Needed: the rear bearing carrier of a 96 mm hollow joint drive, between motor housing and driver board. The housing's rear face is z = 0, the output side is +z.

- Housing: 76 bore, which also holds the stator. The motor's air gap is 0.5; the windings end at z 2.5.
- Rotor bearing: 27 outside, 4 wide, from z 1.5 to −2.5. It must slide, pushed forward by a 0.5 mm wave spring (54 N) behind it. The rotor turns at 6,100 rpm.
- Driver board: 85 across, lying at z −10, pressed on by an O-ring of 76.5 mean diameter. Two 2.5 × 6 dowels on 85, at 0 and 180°, go in by half.
- Encoder rings up to 32 across turn between the board and z −4.4.
- Motor leads pass at x 0, y 34.5, in a 4.3 liner.
- Four M4 tie screws on 85, from 45°, pass through.
- 200 a year.

With only 0.5 mm of air gap, the rear bearing must stay centred on the stator. So the plate has a 75.97 spigot, 2 high, in the same 76 bore that holds the stator. The bearing's seat is 27.02, and together the two fits allow 0.05 of play on diameter. That still lets the spring push the bearing along.

It is turned from 7075-T6 bar, and the holes follow on the mill. The seat is 5 deep, for bearing and spring, and ends at a 1 mm lip with a 25 bore, on which the spring rests.

Behind a 6 mm web, a recess of 75.4, 6 deep, gives the encoder rings their room. The rim round it is the board's seat, and its bore just lets the O-ring press over solid metal. The tie holes leave 2.5 mm of wall to the recess. The dowel holes are 0.02 under size, so the dowels stay in this piece when the board comes off.

CAD program (build123d, mm):

```python
"""End plate 96. The rear rotor bearing slides in it, on a wave spring. It houses the two encoders; the motor's leads pass through it.

Here z = 0 is the face that the whole drive is bolted by; the housing's rear face, the brief's z = 0, lies at z = -59.
"""

import math
from types import SimpleNamespace as Sizes
from build123d import *

PLAY = 0.03  # a pilot is this much under its H7 bore
GRIP = 0.02  # a bore for a pressed pin or bush is this much under size
SLIP = 0.02  # play of a ball bearing's outer ring in its seat, so that a spring may push it along
LEAD = 0.5  # lead-in chamfer
PILOT = 2  # depth of pilots
METRIC = {2: (0.4, 2.4, 3.8, 4.3, 1.5), 2.5: (0.45, 2.9, 4.5, 5, 2), 3: (0.5, 3.4, 5.5, 6, 2.5), 4: (0.7, 4.5, 7, 7.6, 3), 5: (0.8, 5.5, 8.5, 9.5, 4),
          6: (1, 6.6, 10, 11, 5), 8: (1.25, 9, 13, 14, 6), 10: (1.5, 11, 16, 17, 8), 12: (1.75, 13.5, 18, 19, 10)}
SINK = 0.3  # a cap head lies this far under its face
LENGTHS = (4, 5, 6, 8, 10, 12, 14, 16, 18, 20, 22, 25, 28, 30, 32, 35, 40, 45, 50, 55, 60)
BOARD = 1.6


def hollow_unit(d, **given):
    """Sizes of a hollow unit. Its axis is Z, the face that it is bolted by is z = 0, and the output points up."""
    u = Sizes(d=d, ring=5, ledge=0.8, spring=0.5, lip=1, air=0.5, sensing=6, wall=1.5, cord=1, liner=1.1, seal=2, **given)
    u.face = u.plate + 1
    u.front = -u.gear  # reducer to housing
    u.mesh = u.front + PILOT + u.air  # where the teeth begin
    u.stack0 = u.front - u.ring + u.air - u.coil
    u.stack1 = u.stack0 - u.stack
    u.back = u.stack1 - u.coil - u.air - PILOT  # housing to end plate
    u.seat0 = u.front + u.ledge  # front face of the front rotor bearing
    u.seat1 = u.back + PILOT - u.air  # and of the rear one
    u.board = u.seat1 - u.bearing[2] - u.spring - u.lip - u.sensing
    u.end = u.board - BOARD - u.parts - u.wall
    u.tie_head = u.end + u.tie + SINK
    u.tie_length = min(n for n in LENGTHS if n >= u.front - u.tie_head + 2 * u.tie)  # a tie screw goes two diameters or more into the reducer
    u.tapped = math.ceil(u.tie_head + u.tie_length - u.front + 1.5)
    u.recess = min(u.flex + 3, u.mount[2] - u.tie - 6)
    u.room = u.mount[2] - METRIC[u.tie][3] - 2
    u.tail = u.bearing[0] - 1  # the rotor shaft's rear end
    u.way = u.tube[0] - 2 * u.tube[1]  # the cable's way through the tube
    u.boss = max(u.socket, u.tube[0] + 2)  # what the tube socket and the code disc's hub take of the board
    u.track = u.boss + 7.2  # the code disc's circle of marks
    return u


U96 = hollow_unit(96, mount=(8, 5, 85), out=(8, 5, 45), tie=4, dowel=4, plate=14, web=18, pilot=72, hub=68, spigot=28, race=15, rollers=8, gear=32, flex=62, teeth=9,
                  motor=(76, 54, 28), stack=14, coil=3, bearing=(20, 27, 4), magnet=32, tube=(16, 1), parts=5, socket=18, amps=60, grams=(1000, 270, 135), newton_metres=4.2)
CLAMP = Sizes(cord=1.5, squeeze=0.3, free=0.3, dowel=(2.5, 6), play=0.05)


def polar(r, degrees, centre=(0, 0)):
    return (centre[0] + r * math.cos(math.radians(degrees)), centre[1] + r * math.sin(math.radians(degrees)))


def bolt_circle(count, d, first=None):
    """Evenly spaced points, half a step off the X axis unless first is given."""
    return [polar(d / 2, (180 / count if first is None else first) + k * 360 / count) for k in range(count)]


def half_section(points):
    """The half section of a round piece from (diameter, z) or (diameter, z, chamfer)."""
    corners, out = [Vector(p[0] / 2, p[1]) for p in points], []
    for k, (p, c) in enumerate(zip(points, corners)):
        out += [c + (corners[j] - c).normalized() * p[2] for j in (k - 1, (k + 1) % len(points))] if len(p) > 2 else [c]
    with BuildSketch(Plane.XZ) as sketch:
        with BuildLine():
            Polyline(*out, close=True)
        make_face()
    return sketch.sketch


def turn(points, mode=Mode.ADD):
    return revolve(half_section(points), Axis.Z, mode=mode)


def rounds_on(plane, points, profile, mode=Mode.SUBTRACT):
    """A round hole or boss at each point; profile is (diameter, depth under the plane)."""
    tool = turn([(0, -profile[0][1]), *((d, -z) for d, z in profile), *([(0, -profile[-1][1])] if profile[-1][0] else [])], Mode.PRIVATE)
    with Locations(plane), Locations(*points):
        add(tool, mode=mode)


def drill(plane, points, d, depth):
    rounds_on(plane, points, [(d, 0), (d, depth)])


def clearance(plane, points, m, depth, sunk=0):
    hole, wide = METRIC[m][1], METRIC[m][3]
    rounds_on(plane, points, [(wide, 0), (wide, sunk), (hole, sunk), (hole, depth)] if sunk else [(hole, 0), (hole, depth)])


def ties(u):
    return bolt_circle(4, u.mount[2])


def board_dowels(u, clock=0):
    return bolt_circle(2, u.mount[2], clock)


def dowel_seats(u, clock=0):
    """In the rim that a driver board lies on; each dowel goes in by half its length."""
    d, length = CLAMP.dowel
    drill(Plane.XY.offset(u.board).reverse(), board_dowels(u, clock), d - GRIP, length / 2 + 0.5)


def lead_size(u):
    """The motor's three phase leads in one sleeve."""
    return round(u.d / 30, 1)


def lead_hole(u):
    return (0, u.motor[0] / 2 - lead_size(u) / 2 - 1.9)


u = U96

outside, nose, floor = u.bearing[1], u.back + PILOT, u.board + u.sensing
with BuildPart() as part:
    turn([(outside + SLIP, nose, 0.3), (u.motor[0] - PLAY, nose, LEAD), (u.motor[0] - PLAY, u.back), (u.d, u.back, LEAD), (u.d, u.board, LEAD), (u.room, u.board), (u.room, floor),
          (outside - 2, floor), (outside - 2, floor + u.lip), (outside + SLIP, floor + u.lip)])
    clearance(Plane.XY.offset(u.back), ties(u), u.tie, u.back - u.board)
    drill(Plane.XY.offset(nose), [lead_hole(u)], lead_size(u) + u.liner, nose - floor)
    dowel_seats(u)

result = part.part
```
